Torque leaves a gearmotor through a small sliding coupling, and this is the half that sits on the motor's shaft. It passes up to 2.4 N m in both directions.

Datum: the face of the clip on the shaft, z outward. The shaft is 8 mm in diameter and ends at z = 19. From z = 7 on it has a flat, 7 mm across from the opposite side.

The other half is a loose slider, 5 mm thick, lying from z = 0.25 to 5.25. Its window has two parallel faces 11.05 mm apart and round ends of 7.5 mm radius; the four corners between them are rounded to 1.6 mm. It must slide 0.3 mm each way along your part, greased. It goes on the shaft first.

Everything turns inside a 21 mm bore that narrows to 9 mm at z = 16. The part is tightened on the bench, before the bore goes over it. We need 120 a year; the drive reverses often.

The window sets the driving end: two flats 11 mm apart, 5.5 mm long, just longer than the slider is thick. The body is 14 mm in diameter, so it leaves 0.5 mm at the window's round ends for the 0.3 mm of travel. The window's rounded corners leave less: the dog's edges meet them after 0.36 mm, which is still enough. At 15 mm long it ends 1 mm short of the bore's floor.

Free-cutting steel turns and taps well and wears better than aluminium under a sliding part. The dog is turned and reamed to 8 mm, its flats are milled, and it is blackened.

Two M4 set screws hold it, one on the shaft's flat and one square to it. They sit at z = 11: the screw then spans z = 9 to 13 and stands wholly on the flat, 2 mm clear of its shoulder. At the shaft's surface 2.4 N m is 2,400 / 4 = 600 N. Whether the screws stay tight under frequent reversing is to be tested.

The part in OpenSCAD (millimetres):

```openscad
// Coupling dog.

$fn = 96;

GEAR_FACE = 230;
GEAR_PILOT_L = 2;
SHAFT_D = 8;
SHAFT_L = 20;
SHAFT_FLAT_L = 12;
SHAFT_CLIP_T = 1;
SHAFT_END = GEAR_FACE + GEAR_PILOT_L + SHAFT_L;
DOG_D = 14;
DOG_L = 15;
DOG_FLATS = 11;
DOG_FLAT_L = 5.5;
DOG_EDGE = 0.3;
DOG_AT = GEAR_FACE + GEAR_PILOT_L + SHAFT_CLIP_T;
GRUB_AT = SHAFT_END - SHAFT_FLAT_L + 4;
eps = 0.01;

// Bored cylinder, all four rims chamfered
module sleeve(r_in, r_out, length, edge) {
    rotate_extrude()
        polygon([
            [r_in + edge, 0],
            [r_out - edge, 0],
            [r_out, edge],
            [r_out, length - edge],
            [r_out - edge, length],
            [r_in + edge, length],
            [r_in, length - edge],
            [r_in, edge]
        ]);
}

// Sits on the gearhead's shaft, against its clip; its flats drive the slider
difference() {
    sleeve(SHAFT_D / 2, DOG_D / 2, DOG_L, DOG_EDGE);
    for (a = [0, 180])
        rotate(a)
            translate([DOG_FLATS / 2, -DOG_D / 2, -eps])
                cube([DOG_D, DOG_D, DOG_FLAT_L + eps]);
    for (way = [[0, 90, 0], [-90, 0, 0]])  // one set screw on the shaft's flat, one square to it
        translate([0, 0, GRUB_AT - DOG_AT])
            rotate(way)
                cylinder(d = 4, h = DOG_D);
}
```
